This part is the whole vessel of a disposable, clear glass culture tube. Heights run from its lowest point.

- The mouth lies at 98.5 to 101.5 mm.
- Every part passes a 13.2 mm ring, though outside diameters scatter by 2%.
- It drops into 60 mm deep rack holes of 13.2 mm and up, and never stands alone.
- The mouth is 10.5 to 12 mm clear, for soft plugs, 12.2 to 13.2 mm outside, for loose caps, and mustn't cut gloves.
- It holds 6.5 ml or more with the top 20 mm free, and weighs 7 g at most.
- A plug can raise the air inside by 0.67 bar.
- A mixer's rubber cup takes the lowest 3 mm and presses with 5 N. Liquid must swirl, and no corner may hold residue.
- It bears -50 to +125 °C, steam at 121 °C (open or loosely capped, never sealed), water, ethanol and bleach.
- 20 million are needed a year, with no handwork.

The ring gauge settles the outside. A melted mouth has no sharp edge, but it gathers into a bead, here 0.9 mm thick and 12.9 mm across. At 2% over size that is 13.16 mm, so 12.7 mm tubing passes and 12.8 mm doesn't.

A 0.7 mm wall keeps the mass at 6.0 g and leaves room for 7.7 ml. The plug's pressure stresses it to only 0.067 x 5.65 / 0.7 = 0.54 MPa.

Borosilicate 3.3 expands little, which suits steam and freezing. Drawn tubing is beaded at the mouth, closed and rounded in the flame, then annealed, without handwork.

The outside of the bottom is a hemisphere, which finds the rack hole and seats in the mixer cup. Glass gathers at its centre, so the floor is 1.8 mm thick there and flatter than the dome. A 4 mm radius joins floor to bore; a sharp corner would leave under 0.5 mm of glass and hold residue.

The part in build123d (millimetres):

```python
"""Tube. Stands along Z, with the tip of the dome at the origin."""

from math import sqrt
from build123d import *

TUBE_D = 12.7  # standard 13x100 tube (12.2 to 13), 12.9 over the bead: 2% over size, both pass a 13.2 hole
LENGTH = 100
WALL = 0.7  # leaves a bore of 11.3, which holds 9.7 ml to the brim
BEAD_D = 0.9  # fire-polished mouth: a round bead centred on the wall, the lead-in for a plug or slip cap
BEAD_BLEND_R = 1.5
FLOOR = 1.8  # glass gathers at the centre of the flame-closed bottom
FLOOR_R = 7  # the floor is flatter than the dome outside
FLOOR_BLEND_R = 4
TUBE_R = TUBE_D / 2
BORE_R = TUBE_R - WALL
BEAD_Z = LENGTH - BEAD_D / 2
FLOOR_EDGE_Z = FLOOR + FLOOR_R - sqrt(FLOOR_R**2 - BORE_R**2)

with BuildPart() as tube:
    with BuildSketch(Plane.XZ) as section:
        # Hemispherical bottom, straight wall and dished floor
        with BuildLine():
            dome = RadiusArc((0, 0), (TUBE_R, TUBE_R), -TUBE_R)
            wall = Polyline(dome @ 1, (TUBE_R, BEAD_Z), (BORE_R, BEAD_Z), (BORE_R, FLOOR_EDGE_Z))
            floor = RadiusArc(wall @ 1, (0, FLOOR), FLOOR_R)
            Line(floor @ 1, dome @ 0)
        make_face()
        fillet(section.vertices().sort_by_distance(floor @ 0)[0], FLOOR_BLEND_R)

        # Bead at the mouth, blended into the wall inside and outside
        with Locations((TUBE_R - WALL / 2, BEAD_Z)):
            Circle(BEAD_D / 2)
        under_bead = section.vertices().filter_by_position(Axis.Y, BEAD_Z - BEAD_D, BEAD_Z - BEAD_D / 4)
        fillet(under_bead, BEAD_BLEND_R)
    revolve(axis=Axis.Z)

result = tube.part
```
